- Holds the stator's leads to the front housing of a robot joint motor, and keeps them off the rotor that spins just behind.
- Datum: motor axis, with z = 0 at the mounting face, rear negative; the leads leave toward −y.
- Housing face at z −5.5, with a groove 10 mm wide and 1.5 mm deep along the leads. M2 threads at x ±8.5, y −41.4.
- Leads: three of 1.6 mm and one of 1 mm, side by side. From y −41.9 they bend to the rear on a 4.8 mm radius.
- Rotor: front edge z −8.2, radius 40.5 to 44.3, 1,800 rpm.
- Coils reach radius 38.9; the shell's wall starts at 44.75.
- M4 mounting screws on both sides, at x ±13.1, y −40.4, reach z −7.
- The windings beside it run hot, and the leads carry 48 V. 1,500 pieces a year.

A metal bar could chafe through a lead and short it, and a soft plastic would creep beside hot coils. Phenolic laminate insulates and stays stiff, and sheet of the right thickness needs only an outline, a rebate and two holes. At this volume milling beats paying for a mould.

The bar is 2 mm thick, so it ends at z −7.5, 0.7 mm ahead of the rotor. Its curved edges at 39.3 and 44.4 mm radius clear the coils by 0.4 mm and the shell by 0.35 mm. The length of 21.4 mm leaves about 0.4 mm to the mounting screw at either end.

The groove is 0.1 mm shallower than a phase lead, so a flat face is enough to grip all three. Outside y −42.4 a rebate 1.2 mm deep gives the leads room to start their bend, and 0.8 mm of laminate still fences them from the rotor. Countersunk M2 heads stay flush on that side.

The part in build123d (millimetres):

```python
"""Wire clip. An insulating bar that clamps the leads to the front housing, and fences them from the rotor as far as the shell's wall."""

from build123d import *

CLEARANCE = {2: 2.2, 2.5: 2.7, 3: 3.4}
CASE_D = 99
PLATE_Z = -5.5
CLIP_R, CLIP_W, CLIP_T, CLIP_CORNER = (39.3, 44.4), 21.4, 2, 1  # it ends between two mounting threads, whose screws pass beside it
CLIP_REBATE_W, CLIP_REBATE_Y, CLIP_REBATE_H, CLIP_REBATE_CORNER = 10, -42.4, 1.2, 1.6  # room for the leads' bend
CLIP_SCREWS = [(x, -41.4) for x in (-8.5, 8.5)]
STRIP_M = 2
STRIP_HEAD_D = 3.8


def at_face(points, z, way=1):
    """Places for holes that go in from the face at z; way 1 looks to the front, -1 to the rear."""
    return Locations([Location((x, y, z), (0 if way > 0 else 180, 0, 0)) for x, y in points])


def sunk_hole(d, mouth, depth):
    """A hole with a 90 degree chamfer or countersink."""
    CounterSinkHole(d / 2, mouth / 2, depth, counter_sink_angle=90)


CLIP_REAR_Z = PLATE_Z - CLIP_T


def clip_outline():
    with BuildSketch() as outline:
        Circle(CLIP_R[1])
        Circle(CLIP_R[0], mode=Mode.SUBTRACT)
        Rectangle(CLIP_W, CASE_D, align=(Align.CENTER, Align.MAX), mode=Mode.INTERSECT)
        fillet(outline.vertices(), CLIP_CORNER)
    return outline.face()


with BuildPart() as clip:
    extrude(Pos(0, 0, CLIP_REAR_Z) * clip_outline(), CLIP_T, dir=(0, 0, 1))
    with BuildSketch(Plane.XY.offset(PLATE_Z)):
        with Locations((0, CLIP_REBATE_Y)):
            RectangleRounded(CLIP_REBATE_W, CLIP_REBATE_W, CLIP_REBATE_CORNER, align=(Align.CENTER, Align.MAX))
    extrude(amount=-CLIP_REBATE_H, mode=Mode.SUBTRACT)
    with at_face(CLIP_SCREWS, CLIP_REAR_Z, -1):
        sunk_hole(CLEARANCE[STRIP_M], STRIP_HEAD_D, CLIP_T)

result = clip.part
```
